This part swings on a pin in one lug of a clamp, drops into an open fork in the other lug, and carries the nut that draws the two together. All distances run from the pin's centre.
- Pin 4.0 mm, across the part.
- Its own lug has a slot 6.9 mm wide at the pin, narrowing to 6.4 mm at 5.5 mm beyond it. The slot's end wall is 5.8 mm to the side.
- The other fork is 6.4 mm wide at its narrowest.
- Nut: M6 x 1, 22.5 mm tall overall, its mouth countersunk 90° to 6.6 mm, on a 0.8 mm washer. The washer's seat is at 21 mm when tight. At first catch it is at 33.7 mm, and the nut must already hold on four threads.
- When tight, the tip must stay within the nut's height.
- Tension 1.67 kN.
- Indoors, no rust; 100,000 needed yearly.

The length comes from the first catch. Seat and washer take up 34.5 mm, so 40.5 mm leaves 6 mm. The 0.6 mm chamfer and the nut's countersink, 0.84 mm deep where it meets the thread's 4.92 mm bore, leave 4.56 mm, or about four and a half full threads. A bolt 1 mm shorter would leave 3.56 mm and miss the four threads by 0.44 mm. When tight, the tip ends 18.7 mm up the nut, inside its 22.5 mm.

At this volume I cold-head the part from C10C wire. A 9.5 mm ball is formed on the end and pressed flat to 6.2 mm, then drilled 4.1 mm. The flats nearly fill the slot, so the pin has little free span to bend in, and the ball clears the end wall by at least 1 mm.

The neck is 5.35 mm, the pitch diameter, from which rolling raises the M6 thread. The thread is the weakest section: 1670 N/20.1 mm² = 83 MPa. Beside the hole the eye has about 29 mm², or 58 MPa. Nickel over copper protects the steel.

The part in CadQuery (millimetres):

```python
"""Eye bolt."""

import cadquery as cq

PIN_HOLE = 4.1
THREAD_D, PITCH = 6, 1
NECK_D = THREAD_D - 0.65 * PITCH
EYE_D, EYE_T = 9.5, 6.2  # a ball pressed flat; it nearly fills the fork, so that the rivet has little span to bend in
THREAD_START, BOLT_L, BOLT_CHAMFER = 8, 40.5, 0.6

eye = (
    cq.Workplane("XY")
    .sphere(EYE_D / 2)
    .rotate((0, 0, 0), (0, 0, 1), 180)
    .intersect(cq.Workplane("XY").box(2 * EYE_D, 2 * EYE_D, EYE_T))
)
shank = (
    cq.Workplane("XY")
    .polyline([(0, 0), (BOLT_L, 0), (BOLT_L, THREAD_D / 2 - BOLT_CHAMFER), (BOLT_L - BOLT_CHAMFER, THREAD_D / 2),
               (THREAD_START, THREAD_D / 2), (THREAD_START, NECK_D / 2), (0, NECK_D / 2)])
    .close()
    .revolve(360, (0, 0, 0), (1, 0, 0))
)
pin_hole = cq.Workplane("XY").circle(PIN_HOLE / 2).extrude(EYE_T, both=True)

result = eye.union(shank).cut(pin_hole)
```
